Under the steel deck of a travelling robot carriage, two gears run on a rack: the drive pinion and a felt wheel that oils it. They need a guard against spatter, dropped screws and fingers, which also catches oil.

Datum: the drive pinion's axis and the deck's flat underside. x runs along the track, y toward the rack, and depth is measured down.

- Drive pinion: 95 mm across, 21 to 48 mm deep; its end washer and screw reach 62 mm.
- Felt wheel: axis at x = 130, y = 16; 63 mm across, down to 52 mm.
- The rack's tooth tips lie at y = 42. A fixed roof over the rack reaches from y = 37.6 to 73, and its top is 17.5 mm deep.
- The rack's underside is 50 mm deep. The strip that carries it has its edge at y = 48.6 and reaches down to 64.5 mm.
- The deck is lowered with the guard on it, 11 mm back from the rack, and then slid to its place.
- Cables pass at y = −120 and beyond. Below, 100 mm are free.
- The carriage travels at 1 m/s; the guard carries only itself.
- One per carriage, 100 carriages a year.

Nothing loads this part, so it is thin sheet: 2 mm DC01, laser cut, bent, welded and painted. The form is a pan that hangs under the deck and is open only toward the rack.

Its floor lies 69 mm down, 7 mm below the pinion's screw. The end walls clear the two gears by 15 and 16 mm, and the back wall clears the pinion by 24. The floor goes on under the rack to y = 44.6, which leaves 4 mm to the strip. If it stopped short of the roof, at y = 33.6, a gap of 15 mm would be open from below, with the pinion's mesh only 21 mm above the floor. While the deck is lowered, 11 mm back, the floor's edge passes the roof by 4 mm.

A flange along the back, 30 mm wide, takes two M6 screws 180 mm apart, reached from below.

Oil would run off a flat floor, so the open edge turns up into a lip, 10 mm high over all. The end walls are flat plates, welded oil-tight to floor, lip and back wall. Folded from the back wall, they would save the welds, but each bend needs room, and a slit at each end would drip. The pan holds 0.2 litres. The end walls stop 6 mm short of the deck, so that only the flange bears on it.

Toward the rack, both end walls follow what they run past at 4 mm: under the rack they reach y = 44.6, beside its teeth y = 37.6, and over the roof y = 73. Without the part over the roof, 17.5 mm would be open under the deck, and the pinion's teeth begin 31 mm behind that gap. ISO 13857 asks for 120 mm there, and as much behind the 15 mm gap under a shorter floor. As it is, no gap at the ends or from below is wider than 6 mm. Behind such a gap the standard asks for 10 mm, and the gears stand 17 mm behind the end walls' outer faces. To get round the end of a wall, a finger would have to go 35 mm out over the roof and 49 back to the pinion, and it doesn't bend to that.

The price is that the guard doesn't drop straight off under a standing carriage. It is let down by 3 mm, drawn back by 40 and then lowered, with the cables behind it pushed aside.

The model, in FreeCAD:

```python
"""Pinion guard. A pan that is open only to the rack; its flange lies under the deck, at z = 0.
z points up, and the drive pinion's axis stands at x = 335, y = 258.4."""

import math

import FreeCAD as App
import Part
from FreeCAD import Vector

Z = Vector(0, 0, 1)
CLEAR = {3: 3.4, 4: 4.5, 5: 5.5, 6: 6.6, 8: 9, 10: 11, 12: 13.5, 16: 17.5}  # ISO 273, medium


def row(count, pitch):
    """Evenly spaced about zero."""
    return [(k - (count - 1) / 2) * pitch for k in range(count)]


def drilled(shape, places, d, depth):
    """The shape with holes going up from places."""
    return shape.cut([Part.makeCylinder(d / 2, depth, place, Z) for place in places])


def outline(x, *corners):
    """A face at x through corners (y, z), or (y, z, radius) where they are rounded."""
    points = [Vector(x, c[0], c[1]) for c in corners]
    bends = []
    for before, point, after, corner in zip(points[-1:] + points, points, points[1:] + points[:1], corners):
        if len(corner) == 3:
            radius = corner[2]
            back, ahead = (before - point).normalize(), (after - point).normalize()
            half = back.getAngle(ahead) / 2
            start = point + back * (radius / math.tan(half))
            middle = point + (back + ahead).normalize() * (radius / math.sin(half) - radius)
            end = point + ahead * (radius / math.tan(half))
            bends.append((start, middle, end))
        else:
            bends.append((point,))
    edges = []
    for bend, following in zip(bends, bends[1:] + bends[:1]):
        if len(bend) == 3:
            edges.append(Part.Arc(*bend).toShape())
        edges.append(Part.LineSegment(bend[-1], following[0]).toShape())
    return Part.Face(Part.Wire(edges))


def folded(x, t, radius, *line):
    """The section at x of a sheet whose left face follows line, with bends of that inner radius."""
    points = [Vector(p[0], p[1], 0) for p in line]
    ways = [(b - a).normalize() for a, b in zip(points, points[1:])]
    left, right = [], []
    for point, before, after in zip(points, ways[:1] + ways, ways + ways[-1:]):
        other = point + (before + after).cross(Z) * (t / (1 + before.dot(after)))
        turn = round(before.cross(after).z, 6)
        left.append((point.x, point.y, *[radius + t * (turn < 0)] * bool(turn)))
        right.append((other.x, other.y, *[radius + t * (turn > 0)] * bool(turn)))
    return outline(x, *left, *right[::-1])


GUARD_X, GUARD_Y, GUARD_DROP, GUARD_FLANGE, GUARD_T = (270, 515), (185, 303), 71, 30, 2  # round both pinions
GUARD_LIP = 10  # height over all, along the floor's open edge
# The end walls' edge toward the rack, as (y, z) from the lip up; it keeps 4 clear of strip, rack and roof
GUARD_END = [(GUARD_Y[1], -54), (296, -54), (296, -23), (292, -23), (292, -13.5), (331.5, -13.5), (331.5, -6)]
GUARD_SCREWS = [Vector(sum(GUARD_X) / 2 + x, GUARD_Y[0] - 16, -GUARD_T) for x in row(2, 180)]

(left, right), (wall, edge), t = GUARD_X, GUARD_Y, GUARD_T
section = folded(left + t, t, t, (wall - GUARD_FLANGE, 0), (wall + t, 0), (wall + t, t - GUARD_DROP), (edge - t, t - GUARD_DROP), (edge - t, GUARD_LIP - GUARD_DROP))
guard = section.extrude(Vector(right - left - 2 * t, 0, 0))
ends = []
for x in (left, right - t):  # welded on, oil-tight
    end = outline(x, (wall, GUARD_END[-1][1]), (wall, -GUARD_DROP, 2 * t), (edge, -GUARD_DROP, 2 * t), *GUARD_END)
    ends.append(end.extrude(Vector(t, 0, 0)))
guard = guard.fuse(ends).removeSplitter()
guard = drilled(guard, GUARD_SCREWS, CLEAR[6], t)

result = guard
Part.show(result)
```
